Before anyone earths a 10 kV switch, they must see that its three blades, 210 mm apart, are open. The cubicle's steel door has an opening for this, 520 mm wide and 150 mm high with 10 mm corners, centred 1,380 mm above the cubicle's underside. The pane closes that opening against the door's flat inner face, and live metal stays more than 250 mm behind it. It must stay clear, survive knocks, and hold if an arc inside the cubicle drives hot gas outward before the relief flaps open. With two cubicles in each of 200 substations, 400 panes are needed a year.

Clear polycarbonate suits this pane because it bends where glass would shatter toward the operator. It is routed from 5 mm sheet, which needs no mould at 400 a year.

The pane lies behind the door and is glued there, so gas pressure seats it on the steel; on the outside, the glue alone would have to hold it. It measures 560 x 190 mm and laps the opening by 20 mm all round, which gives the glue a broad seat and the pane a firm edge.

Across the 150 mm height, each 10 kPa gives 0.01 x 150² / 8 = 28 N mm per mm, and 28 / (5² / 6) = 6.7 MPa. Polycarbonate yields at about 60 MPa, which it reaches near 89 kPa; whether an arc stays below that is still to be tested. The corners are rounded to 10 mm. There are no holes, from which cracks could start.

The model, in CadQuery:

```python
"""Inspection window, lying flat on z = 0 and centred on the door's opening: X runs up the door and Y across it."""

import cadquery as cq

WINDOW = (520, 150)

result = (
    cq.Workplane("XY")
    .box(WINDOW[1] + 40, WINDOW[0] + 40, 5, centered=(True, True, False))
    .edges("|Z")
    .fillet(10)
)
```
